The main control gear of a driverless vehicle, about 6.2 kg, is to be mounted and wired on one panel at the bench, then fixed in front of a lift. Heights are from the floor; y is from the centreline.

- The panel fixes to the front faces of two painted steel posts at y = ±286.5 to ±316.5. The cabinet's inside is at y = ±318.
- The lift's beam runs level with those faces.
- An energy chain 16 mm thick hangs behind the panel, in a trough at y 82 to 202, heights 262 to 852. Its moving end rises with the beam to height 1,197. With its trough, bracket and spacers it needs 24 mm, and its fixed end hangs from the panel.
- One cable passes through at y = 30, height 880.
- An 80 mm fan blows rearward through it; fingers must not follow.
- A lock pin's tip comes 12.5 mm out of the left post, the one at +y, at height 1,037.
- The housings need earthing through the panel.
- 150 a year.

The chain decides the shape. Its stack takes 24 mm, and the moving beam should stay 6 mm away, so the panel must stand 30 mm in front of the posts. I fold it as a hat whose two feet reach back to them. The four bends also stiffen a sheet 862 mm tall.

The sheet is 3 mm 5052-H32, which bends without cracking. I leave it bare, so each metal housing screwed to it is earthed by its own screws; paint would have to be scraped off at each one. The posts are painted, though, so as drawn the panel itself has no sure earth. Before it is fitted, one post's front face must be kept free of paint for 20 mm above and below a foot screw, where the bare foot is clamped to it.

Clinch nuts are pressed in for the modules and the chain's trough. A fitter can then change a module from the front alone, which matters once the lift is behind. The trough's screws go in from the back, so they are driven at the bench.

The fan blows through slots 6 mm wide, too narrow for a finger. One foot has a notch 20 mm high for the lock pin's tip, and a 16 mm hole takes the cable's grommet.

The part in CadQuery (millimetres):

```python
"""Electrical plate."""

import math
import cadquery as cq

BOTH = (1, -1)
CLEAR = {3: 3.4, 4: 4.5, 5: 5.5, 6: 6.6, 8: 9}  # ISO 273 clearance holes
CLINCH_HOLE = {3: 4.2, 4: 5.4, 5: 6.4}
SHEET = 2
STOUT = 3
FIT_GAP = 1.5  # between the cabinet and all that it is lowered over
SIDE = 320
FRAME_Y = SIDE - SHEET - FIT_GAP
LOOM_Y = 130
BACK = -195
LIFT_X = BACK - 50
COLUMN_W = 60
COLUMN_T = 30
COLUMN_Y = FRAME_Y - COLUMN_T / 2
PIN_ZS = (1037, 1316)
CHAIN_Y = 142
CHAIN_R = 48
CHAIN_TOP = 830
PANEL_X, PANEL_LOW, PANEL_HIGH, PANEL_HALF = -308, 268, 1130, 272
BUS_V, POWER_V, DIN_V, DIN_L, LOGIC_V, FAN_V, FAN_HOLES = 370, 540, 750, 380, 930, 1072, 71.5
BOARD_HOLES = (110, 70)
PANEL_LEAD_Y, PANEL_LEAD_Z = 30, 880


def within(frames, points):
    return [(u + x, v + y) for u, v in frames for x, y in points]


def grid(dx, dy, x=0, y=0):
    return [(x + i * dx / 2, y + j * dy / 2) for i in BOTH for j in BOTH]


# Places on the panel are (u, v): u runs along -Y, v is the height
PANEL = cq.Plane(origin=(PANEL_X, 0, 0), xDir=(0, -1, 0), normal=(-1, 0, 0))
SERVO_DRIVES = [(u, POWER_V) for u in (-LOOM_Y, LOOM_Y, 0)]
CONVERTER, FUSE = (-212, POWER_V), (205, POWER_V + 50)
CONTACTORS = [(u, POWER_V + v) for u, v in ((65, 0), (-65, 0), (205, -50))]
BUSBAR, RESISTOR = (0, BUS_V), (-88, BUS_V)
DIN_RAIL = (0, DIN_V)
COMPUTER, GYRO, FAN = (110, LOGIC_V), (130, FAN_V), (0, FAN_V)
STANDOFFS = grid(*BOARD_HOLES, -120, LOGIC_V)
TALL_EARS, SHORT_EARS, COMPUTER_EARS = [(0, s * 77) for s in BOTH], [(0, s * 31) for s in BOTH], grid(140, 144)
CHAIN_SCREWS = [(-(CHAIN_Y - CHAIN_R + 15), CHAIN_TOP + s * 12) for s in BOTH]
TROUGH_SCREWS = [(-(CHAIN_Y + u), z) for u, z in ((-46, PANEL_LOW + 9), (46, PANEL_LOW + 9), (20, CHAIN_TOP))]
PANEL_SCREWS = [(s * COLUMN_Y, z) for s in BOTH for z in (300, 700, 1100)]
MODULE_SCREWS = [
    *within([*SERVO_DRIVES, CONVERTER], TALL_EARS),
    *within([*CONTACTORS, FUSE, GYRO, BUSBAR, RESISTOR], SHORT_EARS),
    *within([COMPUTER], COMPUTER_EARS),
]
DIN_SCREWS = within([DIN_RAIL], [(s * (DIN_L / 2 - 12), 0) for s in BOTH])
FAN_SCREWS = within([FAN], grid(FAN_HOLES, FAN_HOLES))


def upright(body, corners):
    """The upright edges at corners (x, y) and at their mirror images."""
    return body.edges("|Z").filter(lambda e: (round(e.Center().x), round(abs(e.Center().y))) in corners)


foot = LIFT_X - COLUMN_W / 2 - STOUT
inner_x, inner_y, foot_in = PANEL_X + STOUT, PANEL_HALF - STOUT, foot + STOUT
plate = (
    cq.Workplane("XY", origin=(0, 0, PANEL_LOW))
    .polyline([
        (foot, SIDE - 8), (foot, PANEL_HALF), (PANEL_X, PANEL_HALF),
        (PANEL_X, -PANEL_HALF), (foot, -PANEL_HALF), (foot, 8 - SIDE),
        (foot_in, 8 - SIDE), (foot_in, -inner_y), (inner_x, -inner_y),
        (inner_x, inner_y), (foot_in, inner_y), (foot_in, SIDE - 8),
    ])
    .close()
    .extrude(PANEL_HIGH - PANEL_LOW)
)
# the bends, inside and outside
plate = upright(plate, [(foot, PANEL_HALF), (inner_x, inner_y)]).fillet(STOUT)
plate = upright(plate, [(foot_in, inner_y), (PANEL_X, PANEL_HALF)]).fillet(2 * STOUT)

# way for the lock pin's tip
plate = plate.cut(
    cq.Workplane("XY", origin=(foot, COLUMN_Y - 10, PIN_ZS[0] - 10))
    .box(STOUT, SIDE - COLUMN_Y + 10, 20, centered=False)
)

plate = plate.copyWorkplane(cq.Workplane(PANEL))
for v in range(-27, 28, 9):  # the fan's outlet, too narrow for a finger
    plate = (
        plate.pushPoints([(0, FAN_V + v)])
        .slot2D(2 * round(math.sqrt(37 ** 2 - v ** 2)), 6)
        .cutBlind(-STOUT)
    )

result = (
    plate
    .pushPoints(PANEL_SCREWS).hole(CLEAR[5])
    .pushPoints(MODULE_SCREWS + DIN_SCREWS).hole(CLINCH_HOLE[4])
    .pushPoints(FAN_SCREWS).hole(CLINCH_HOLE[4])
    .pushPoints(STANDOFFS).hole(CLINCH_HOLE[3])
    .pushPoints(TROUGH_SCREWS + CHAIN_SCREWS).hole(CLINCH_HOLE[4])
    .pushPoints([(-PANEL_LEAD_Y, PANEL_LEAD_Z)]).hole(16)  # the deck's cable goes through here
)
```
